Three removable front grilles, one above the other, close a rackmount battery case, and an upright at each side holds them: hooks at one end, one M3 screw at the other. From the middle of the case's front face (x outward, z up, mm), the grilles are centred at z 0 and ±43.2; their hooks are 1.6 thick, sit 8.5 and 14.5 above and below each centre and have necks that reach x 207.4, while the screws lie at x 211.5 and are tightened to 0.5 Nm. The case wall's inner face is at x 215.3, with nuts on it from z -47.8 to -39 and -3.3 to 5.5, battery packs pass up to x 204, and the clear height is z -62.7 to 61.7; 4,000 uprights are needed a year.

One side needs notches for hooks and the other needs threads. I put both in one shape, symmetrical about its middle, so a single piece turned over serves both sides. That makes 4,000 identical small parts a year in 1.2 mm DC01 steel, still too few to repay a progressive die. A turret press punches them and forms the collars, and a press brake folds the tabs, with a short punch over each tab that stays clear of the collars.

The post is 121 high, and its inner edge at x 205.5 leaves 1.5 beside the packs. Twelve notches, 2.2 high at the seat, flare to 4.2 at the mouth, so the hooks find their way in. Three extruded collars tapped M3 give the grille screws 2.3 of thread.

Two tabs fold back 15 against the case wall for spot welding. They are only 31 high because the wall's nuts lie between and below them; a full-height flange would hit the nuts. Reliefs of 1.5 beside each tab keep the bend from tearing. The post is coated with the case.

The part in CadQuery (millimetres):

```python
"""Front post. Its origin lies on the case's front face, in the middle: either end may be up."""

import cadquery as cq

T = 1.2
FLANGE = 15
RELIEF = 1.5
M3 = 3
COLLAR_H = 1.1
WIDTH = 433
HEIGHT = 127.8
INNER = WIDTH / 2 - T
POST_X, POST_H, POST_TAB = 205.5, 121, 31
HOOK_SEAT_X = 208
HOOKS_Z = (-14.5, -8.5, 8.5, 14.5)
HOOK_PLAY = 0.6
HOOK_FLARE = 1
HOOK_T = 1.6
GRILLE_PITCH = 43.2
GRILLES_Z = [HEIGHT / 2 + k * GRILLE_PITCH for k in (-1, 0, 1)]
GRILLE_SCREW_X = -211.5


post = cq.Workplane("XY", origin=(POST_X, -T, 0)).box(
    INNER - 0.2 - POST_X, T, POST_H, centered=(False, False, True)
)

for z in (-GRILLE_PITCH / 2, GRILLE_PITCH / 2):
    relief = cq.Workplane("XY", origin=(INNER - 2.5 * T, -T, z)).box(
        2.5 * T, T, POST_TAB + 2 * RELIEF, centered=(False, False, True)
    )
    tab = (
        cq.Workplane("XY", origin=(0, 0, z))
        .moveTo(POST_X, 0)
        .lineTo(INNER - 2 * T, 0)
        .tangentArcPoint((INNER, -2 * T), relative=False)
        .lineTo(INNER, -FLANGE)
        .lineTo(INNER - T, -FLANGE)
        .lineTo(INNER - T, -2 * T)
        .tangentArcPoint((INNER - 2 * T, -T), relative=False)
        .lineTo(POST_X, -T)
        .close()
        .extrude(POST_TAB / 2, both=True)
    )
    post = post.cut(relief).union(tab)

# Extruded collars, tapped M3
screws = [(-GRILLE_SCREW_X, z - HEIGHT / 2) for z in GRILLES_Z]
collars = cq.Workplane("XZ", origin=(0, -T, 0)).pushPoints(screws).circle((M3 + T) / 2).extrude(COLLAR_H)
holes = cq.Workplane("XZ").pushPoints(screws).circle(M3 / 2).extrude(T + COLLAR_H)
post = post.union(collars).cut(holes)

half = (HOOK_T + HOOK_PLAY) / 2
notch = [(POST_X, half + HOOK_FLARE), (HOOK_SEAT_X - 0.7, half), (HOOK_SEAT_X, half)]  # its mouth is flared
slot = cq.Workplane("XZ").polyline([(x, -z) for x, z in notch] + notch[::-1]).close().extrude(T)
for z in GRILLES_Z:
    for hook in HOOKS_Z:
        post = post.cut(slot.translate((0, 0, z - HEIGHT / 2 + hook)))

result = post
```
